- **Job:** the fixed foot of a 210 kg robot arm; 1,000 a year. Heights run from the floor pads' top, positions from the arm's vertical axis.
- **Pads:** four, centred 495 mm out at 41° either side of front and rear. Each has two M24 bolts 136 mm apart, with their midpoint 428 mm out; two on a diagonal have a 16 mm pin at that midpoint.
- **Reducer:** sits at height 226 on a 180 mm pilot, with eighteen M16 screws from below on a 320 mm circle. Cables pass up its middle.
- **Turning stop:** it and the body of the sliding block need free room out to radius 316 above height 227.
- **Sliding stop block:** its 24 mm tongue runs at radius 282, 44.3° either side of the rear, between heights 205 and 223. It pushes with 62.5 kN at each end of travel. A plate at height 303 guides its top, on six M16 screws, and takes another 62.5 kN.
- **Also:** a socket plate at the rear, 192 × 120 mm between screws, and fork-truck lifting from front or rear. The reducer's oil drains 165 mm ahead of the axis, to an M16 × 1.5 plug in front. Inside, there is a cable clamp on two M6 screws 56 mm apart, and two M6 earth studs 44 mm apart.

The shape has to tie four feet, a round seat and a rear tower together and leave room for cables, so it is one hollow casting in ductile iron. Most walls are 13 to 17 mm; over the fork pockets, where no core reaches, the metal is 22 mm or more. The deck under the reducer is 38 mm, because eighteen M16 screws clamp through it.

A 140 mm hole in the deck lets the cables rise, and a window behind the socket plate lets them in. Two cored pockets, 163 × 74 mm, take the forks.

Machining is kept to the feet, seats, screw faces, ports and the stop block's groove. The foot plate is relieved 12 mm between the feet, so the frame rests on four faces.

The tower rises round the swept path of the turning stop. The tongue's groove is milled into a ledge with 13 mm of metal beneath it. The two earth stud holes are 15.4 mm deep with their points, and from the ledge's underside they would break 2.4 mm through the groove's floor. Their cast pad therefore stands 5 mm below the ledge, with its face at height 187, which leaves 2.6 mm above the holes. The groove's round end bears 62.5 kN on 24 × 18 mm, or 145 MPa.

CAD program (CadQuery, mm):

```python
"""Base frame."""

import math
import cadquery as cq

RANGE = {"A1": (-185, 185)}
STOCK = 3  # on machined faces of castings
BLEND = 8
LEAD_IN = 0.8
PITCH = {6: 1, 16: 2}
WAYS = {"+X": (1, 0, 0), "-X": (-1, 0, 0), "+Z": (0, 0, 1), "-Z": (0, 0, -1)}


def facing(way, x=0, y=0, z=0):
    """The plane through a point that looks along an axis."""
    return cq.Plane((x, y, z), (0, 1, 0) if way[1] == "X" else (1, 0, 0), WAYS[way])


def polar(radius, angle):
    return radius * math.cos(math.radians(angle)), radius * math.sin(math.radians(angle))


def ring(radius, count):
    """Evenly spaced points, half a step off the x axis."""
    return [polar(radius, 180 / count + 360 * k / count) for k in range(count)]


def grid(u, v):
    return [(u, v), (-u, v), (-u, -v), (u, -v)]


def both_sides(half):
    """Corners mirrored about the first axis."""
    return [*half, *((u, -v, *rest) for u, v, *rest in reversed(half) if v)]


def all_round(quarter):
    return both_sides([*quarter, *((-u, v, *rest) for u, v, *rest in reversed(quarter))])


def outline(corners, z=0, arcs=False):
    """A wire through corners (u, v); a third number rounds the corner over that length of each side, with a parabola or an arc."""
    spots, bends = [cq.Vector(c[0], c[1], z) for c in corners], []
    for k, corner in enumerate(corners):
        sides = [p - spots[k] for p in (spots[k - 1], spots[(k + 1) % len(spots)])]
        backs = [min(corner[2] if len(corner) > 2 else 0, 0.46 * side.Length) for side in sides]
        bends.append([spots[k] + side.normalized() * (min(backs) if arcs else back) for side, back in zip(sides, backs)])
    edges = []
    for k, (start, end) in enumerate(bends):
        if start != end:
            edges.append(cq.Edge.makeTangentArc(start, spots[k] - start, end) if arcs else cq.Edge.makeBezier([start, spots[k], end]))
        edges.append(cq.Edge.makeLine(end, bends[(k + 1) % len(bends)][0]))
    return cq.Wire.assembleEdges(edges)


def panel(u0, u1, v0, v1, corner, z=0):
    """A rectangle, with corners of that radius."""
    return outline([(u0, v0, corner), (u1, v0, corner), (u1, v1, corner), (u0, v1, corner)], z, arcs=True)


def draw(wire, plane, offset=0):
    workplane = cq.Workplane(plane).workplane(offset=offset)
    return workplane.add(wire.moved(workplane.plane.location)).toPending()


def pull(wire, start, end, plane="XY"):
    """Extrudes a wire between two heights over a plane."""
    return draw(wire, plane, start).extrude(end - start)


def spin(profile):
    """Revolves corners (radius, height) about the z axis."""
    return draw(outline(profile, arcs=True), "XZ").revolve(360, (0, 0, 0), (0, 1, 0))


def loft(wires):
    return cq.Workplane(obj=cq.Solid.makeLoft(wires))


def seats(face, at, d, height):
    """Round machined faces, with the wall that rises from them toward the tool."""
    return cq.Workplane(face).pushPoints(at).circle(d / 2).extrude(height)


def drilled(face, at, d, depth, thread=0, pitch=0):
    """A pattern of holes into a face: drilled, or tapped to the length of thread."""
    r, core = d / 2, (d - pitch) / 2
    steps = [(r, -thread), (core, -thread)] if thread else []
    tip = -depth - core / math.tan(math.radians(140 / 2))
    tool = spin([(0, 0.5), (r, 0.5), *steps, (core, -depth), (0, tip)]).val()
    return cq.Workplane(face).pushPoints(at).eachpoint(lambda loc: tool.moved(loc), True)


def tapped(face, at, d, thread):
    return drilled(face, at, d, thread + 3 * PITCH[d], thread, PITCH[d])


def bore(z, d, depth):
    """A fitting bore into a machined face, with a lead-in."""
    r = d / 2
    return spin([(0, z - depth), (r, z - depth), (r, z - LEAD_IN), (r + LEAD_IN, z), (r + LEAD_IN, z + 0.5), (0, z + 0.5)])


def boss(face, length, width, depth):
    """A tapering cast pad under a face, with stock on it."""
    return (
        cq.Workplane(face)
        .workplane(offset=STOCK)
        .slot2D(length, width)
        .workplane(offset=-depth - STOCK)
        .slot2D(length + depth / 4, width + depth / 4)
        .loft()
    )


BASE_TOP = 226
A1_PILOT, A1_CARRIER_BOLTS = 180, ring(160, 18)
CLAMP_BOLTS = [(-28, 0), (28, 0)]
ONE = [(0, 0)]

PAD_OUT = 495
PAD_ANGLE = 41
PAD_BOLTS = [(-67, -68), (-67, 68)]
PAD_PIN = (-67, 0)
FOOT_PIN = (16, 80)
PAD_PLACES = [PAD_ANGLE, 180 - PAD_ANGLE, 180 + PAD_ANGLE, -PAD_ANGLE]
PINNED_PADS = PAD_PLACES[1::2]  # two feet on a diagonal locate the base
FOOT_RELIEF, PLATE_TOP = 12, 32
PLATE_QUARTER = [(415, 235, 30), (310, 400, 30), (225, 417, 20)]
BASE_ROWS = [(FOOT_RELIEF + 4, 370, 343, 208, 408), (216, 228, 210, 86, 394)]  # height, nose, shoulder, corner, half width
BASE_ROOF = [(-420, 178), (-190, 214, 60), (190, 214, 60), (420, 178)]
BASE_WALL, BASE_DECK = 13, 38
FORK_POCKET = (205, 368, 90, 164)
NOSE_RECESS = (204, 92, 85)  # back, half width, floor
NOSE_RIB, NOSE_RIB_OUT = [(80, 292, 9), (196, 208, 6)], 62  # height, front, half thickness
TOWER_REAR, TOWER_TOP, TOWER_RIGHT, TOWER_HALF, DOG_ROOM = -372, 303, -268, 150, 316
TOWER_WING = [(-350, TOWER_HALF - 20), (-296, 242), (-190, 262), (-190, TOWER_HALF - 20)]  # on the left
STOP_OUT, STOP_MEETS = 282, 38.3  # the sliding block's radius; its angle from the turning stop as they meet
STOP_SWING = RANGE["A1"][1] - 180 + STOP_MEETS + 1
STOP_TONGUE, TONGUE_ANGLE, TRACK_PLAY = 24, 4, 0.3  # width; half the angle between its round ends
STOP_LEDGE, STOP_FLOOR = BASE_TOP - 3, BASE_TOP - 21
SOCKET_FACE = facing("-X", TOWER_REAR, 0, 118)
SOCKET_WINDOW, SOCKET_BOLTS = (82, 48), grid(96, 60)
TOWER_BOLTS = both_sides([(-348, 40), (-344, 120), (-274, 212)])
BASE_CLAMP = cq.Plane((-112, 0, 90), (0, -1, 0), (0, 0, -1))
BASE_EARTH, BASE_STUDS = cq.Plane((-275, 0, 187), (0, -1, 0), (0, 0, -1)), [(-22, 0), (22, 0)]  # 5 below the ledge, so that the stud holes end short of the groove
DRAIN_AT, BASE_PLUG = (165, 0), facing("+X", 199, 0, 206)  # the A1 gear oil leaves through the carrier and the deck


def on_pad(angle, u, v):
    """A point of a foot's pad, seen from above."""
    (x0, y0), (x1, y1) = polar(PAD_OUT + u, angle), polar(v, angle + 90)
    return x0 + x1, y0 + y1


ANCHOR_HOLES = [on_pad(angle, *at) for angle in PAD_PLACES for at in PAD_BOLTS]
FOOT_PIN_HOLES = [on_pad(angle, *PAD_PIN) for angle in PINNED_PADS]
FOOT_CENTRES = [on_pad(angle, -85, 0) for angle in PAD_PLACES]


def stop_track(bottom, top, swing=STOP_SWING, play=TRACK_PLAY):
    """A curved slot with round ends, about the rear of the base."""
    half, r = swing + TONGUE_ANGLE, (STOP_TONGUE + play) / 2
    first, last = 180 - half, 180 + half
    tip_out, tip_angle = math.hypot(STOP_OUT, r), math.degrees(math.atan2(r, STOP_OUT))
    return (
        cq.Workplane("XY", origin=(0, 0, bottom))
        .moveTo(*polar(STOP_OUT + r, first))
        .threePointArc(polar(STOP_OUT + r, 180), polar(STOP_OUT + r, last))
        .threePointArc(polar(tip_out, last + tip_angle), polar(STOP_OUT - r, last))
        .threePointArc(polar(STOP_OUT - r, 180), polar(STOP_OUT - r, first))
        .threePointArc(polar(tip_out, first - tip_angle), polar(STOP_OUT + r, first))
        .close()
        .extrude(top - bottom)
    )


def stop_ledge():
    return stop_track(STOP_FLOOR - BASE_WALL, STOP_LEDGE, STOP_SWING + 3, 34)


def base_shell(inset):
    """The flared body with its roof, nose recess and rear tower; inset, the room inside."""
    top = TOWER_TOP + STOCK - 3 * inset
    body = loft([outline(all_round([(nose - 1.2 * inset, 0, 70), (shoulder - 1.2 * inset, 150, 110), (corner - inset, half - inset, 32)]), z)
                 for z, nose, shoulder, corner, half in BASE_ROWS])
    roof = pull(outline([*((y, z - inset, *rest) for y, z, *rest in BASE_ROOF), (420, 300), (-420, 300)]), -400, 400, "YZ")
    back, half, floor = NOSE_RECESS
    recess = loft([panel(back - inset - flare, 450, -half - inset - flare, half + inset + flare, 20, z)
                   for z, flare in ((floor - inset, 0), (230, 6))])
    tower = loft([panel(TOWER_REAR + 1.3 * inset, -205 - inset, right + inset, left - inset, 14, z)
                  for z, right, left in ((BASE_ROWS[0][0], -190, TOWER_HALF + 40), (top, -190, TOWER_HALF))])
    right_wing = loft([outline([(rear + 1.3 * inset, -150), (rear + 1.3 * inset + splay, right + inset, 16),
                                (-190 - inset, right + inset - splay, 16), (-190 - inset, -150)], z)
                       for z, rear, right, splay in ((60, TOWER_REAR + 62, TOWER_RIGHT - 30, 50), (top, TOWER_REAR + 22, TOWER_RIGHT - 14, 30))])
    left_wing = loft([outline([(x + (1.3 * inset + lean if x < -200 else -inset), y - inset, 16) for x, y in TOWER_WING], z)
                      for z, lean in ((60, 40), (top, 0))])
    dog_room = spin([(0, BASE_TOP - 6 - inset), (DOG_ROOM + inset, BASE_TOP - 6 - inset, 8), (DOG_ROOM + 4 + inset, 330), (0, 330)])
    return body.cut(roof).cut(recess).union(tower).union(right_wing).union(left_wing).cut(dog_room)


def base_body():
    plate = loft([outline(all_round([(x - draft, y - draft, r) for x, y, r in PLATE_QUARTER]), z)
                  for z, draft in ((FOOT_RELIEF, 0), (PLATE_TOP, 1))])
    body = (
        base_shell(0)
        .union(spin([(0, 60), (206, 60), (200, BASE_TOP + STOCK), (0, BASE_TOP + STOCK)]))
        .union(plate)
    )
    # blend where the walls rise from the plate
    plate_top = body.faces("|Z").filter(lambda f: abs(f.Center().z - PLATE_TOP) < 0.01).val()
    body = body.newObject(plate_top.innerWires()).edges().fillet(BLEND)
    body = body.union(stop_ledge())
    for y in (-NOSE_RIB_OUT, NOSE_RIB_OUT):
        body = body.union(loft([panel(NOSE_RECESS[0] - 10, front, y - half, y + half, 4, z) for z, front, half in NOSE_RIB]))
    for sx, sy in grid(1, 1):
        body = body.union(loft([
            outline([(sx * x, sy * y, 20) for x, y in ((408 - d, 228 + d), (306 - d, 395 - d), (226 + d, 410 - d), (226 + d, 330), (310 + d, 190 + d))], z)
            for z, d in ((-STOCK, 2), (FOOT_RELIEF + 2, 0))]))
    return body


def base_room():
    """Under the deck and round the fork tubes, open at the bottom"""
    y0, y1, z0, z1 = FORK_POCKET
    room = base_shell(BASE_WALL)
    room = room.union(cq.Workplane(obj=cq.Solid.extrudeLinear(room.faces("<Z").val(), cq.Vector(0, 0, -30))))
    for side in (-1, 1):
        room = room.cut(pull(panel(*sorted((side * (y0 - BASE_WALL), side * 450)), z0 - BASE_WALL, z1 + 40, 26), -400, 400, "YZ"))
    return (
        room.cut(spin([(0, BASE_TOP - BASE_DECK), (205, BASE_TOP - BASE_DECK, 12), (240, 215), (0, 215)]))
        .cut(stop_ledge())
        .cut(boss(BASE_CLAMP, 70, 20, 102))
        .cut(boss(BASE_EARTH, 68, 24, 20))
        .union(cq.Workplane("XY", origin=(0, 0, 150)).circle(140 / 2).extrude(BASE_TOP + 30 - 150))
        .union(pull(panel(-SOCKET_WINDOW[0], SOCKET_WINDOW[0], -SOCKET_WINDOW[1], SOCKET_WINDOW[1], 14), -40, 10, SOCKET_FACE))
    )


def fork_pockets():
    y0, y1, z0, z1 = FORK_POCKET
    left, right = (pull(panel(*sorted((side * y0, side * y1)), z0, z1, 14), -400, 330, "YZ") for side in (-1, 1))
    return left.union(right)


base = base_body().cut(base_room()).cut(fork_pockets())

# feet
base = (
    base.cut(seats(facing("-Z"), FOOT_CENTRES, 330, STOCK + 1))
    .cut(seats(facing("+Z", z=PLATE_TOP - 2), ANCHOR_HOLES, 48, 5))
    .cut(drilled(facing("+Z", z=PLATE_TOP - 2), ANCHOR_HOLES, 25, PLATE_TOP - 1.5))
    .cut(drilled(facing("+Z", z=PLATE_TOP), FOOT_PIN_HOLES, FOOT_PIN[0] + 0.5, PLATE_TOP + 0.5))
)

# deck
base = (
    base.cut(seats(facing("-Z", z=BASE_TOP - BASE_DECK + 2), A1_CARRIER_BOLTS, 28, 5))
    .cut(seats(facing("+Z", z=BASE_TOP), ONE, 420, STOCK + 1))
    .cut(bore(BASE_TOP, A1_PILOT, 8))
    .cut(drilled(facing("+Z", z=BASE_TOP), A1_CARRIER_BOLTS, 17.5, BASE_DECK + 4))
)

# tower, clamp, earth studs and socket
base = (
    base.cut(seats(facing("+Z", -280, -25, TOWER_TOP), ONE, 640, STOCK + 1))
    .cut(tapped(facing("+Z", z=TOWER_TOP), TOWER_BOLTS, 16, 23))
    .cut(seats(BASE_CLAMP, ONE, 90, STOCK + 1))
    .cut(tapped(BASE_CLAMP, CLAMP_BOLTS, 6, 15))
    .cut(seats(BASE_EARTH, ONE, 80, STOCK + 1))
    .cut(tapped(BASE_EARTH, BASE_STUDS, 6, 11.5))
    .cut(tapped(SOCKET_FACE, SOCKET_BOLTS, 6, 11))
)

# oil drain, for an M16 x 1.5 plug, DIN 908
base = (
    base.cut(drilled(facing("+Z", z=BASE_TOP), [DRAIN_AT], 10, 20))
    .cut(seats(BASE_PLUG, ONE, 25, 12))
    .cut(drilled(BASE_PLUG, ONE, 16, 38, 13, 1.5))
)

base = base.cut(stop_track(STOP_FLOOR, STOP_LEDGE + 1))

result = base
```
